- Strip that lets a pin catch a falling telescopic mast stage.
- Welded to one face of the inner tube (101.6 mm square, 4 mm wall). Heights count from the underside of the 12.7 mm foot plate welded beneath the tube; the tube itself starts at 12.7 mm.
- The outer tube's inside wall is 22.4 mm from that face.
- Pin: 20 mm diameter, square end, axis square to the face. Drawn back, its end is 21 mm from the face; sprung out, 6 mm.
- Over the full travel the pin stands anywhere from 297 to 1402 mm.
- It must catch within 80 mm of fall, and the stage must still lift with the pin out.
- Load: 155 kg falling, or 3.7 kN at rest.
- 25 per year.

Falling, the tube carries the teeth down onto the pin, so each tooth has a flat underside that lands square on it. The upper side slopes at about 47° and pushes the pin back when the stage is lifted.

Tips stand 18 mm off the tube: 3 mm short of the drawn-back pin and 4.4 mm clear of the outer tube. The root is 5 mm thick, 1 mm short of the extended pin, which therefore engages 12 mm deep.

A 60 mm pitch leaves 40 mm at the root for a 20 mm pin. Once it is in, the stage falls one pitch at most. Twenty-one teeth, from 292 to 1492 mm, put at least one above the pin in every position.

The profile is laser cut from 12.7 mm plate. S355 is chosen because a tooth's 20 x 12.7 mm root then shears at about 52 kN. The real blow, and whether the whole fall stays within 80 mm while valve and spring act, have to come from a drop test.

CAD program (build123d, mm):

```python
"""Catch strip. The arrest pin runs in behind any tooth, and the next one lands square on it."""

from build123d import *

def pair(half, about=0):
    return (about - half, about + half)


def row(first, pitch, count):
    return [first + k * pitch for k in range(count)]


T13 = 12.7
CATCH_ROOT, CATCH_TIP, CATCH_LAND, CATCH_BASE, CATCH_ZS = 5, 18, 8, 20, row(292, 60, 21)  # ratchet on the inner tube: the undersides of its teeth
AXES = {"X": (1, 0, 0), "Y": (0, 1, 0), "Z": (0, 0, 1)}


def plane(axis, level):
    """The sketch plane across an axis: its points read (y, z), (x, z) or (x, y)."""
    return {"X": Plane.YZ.offset(level), "Y": Plane.XZ.offset(-level), "Z": Plane.XY.offset(level)}[axis]


def pull(sketch, axis, span, mode=Mode.ADD):
    extrude(sketch.sketch, amount=span[1] - span[0], dir=AXES[axis], mode=mode)


def pad(axis, span, corners, r=0, mode=Mode.ADD):
    """An outline with rounded corners, extruded."""
    with BuildSketch(plane(axis, span[0])) as outline:
        Polygon(*corners, align=None)
        if r:
            fillet(outline.vertices(), r)
    pull(outline, axis, span, mode)


teeth = [p for z in CATCH_ZS for p in ((CATCH_ROOT, z), (CATCH_TIP, z), (CATCH_TIP, z + CATCH_LAND), (CATCH_ROOT, z + CATCH_BASE))]
low, top = CATCH_ZS[0] - CATCH_BASE, CATCH_ZS[-1] + 2 * CATCH_BASE
with BuildPart() as strip:
    pad("Y", pair(T13 / 2), [(0, low), (CATCH_ROOT, low), *teeth, (CATCH_ROOT, top), (0, top)])

result = strip.part
```
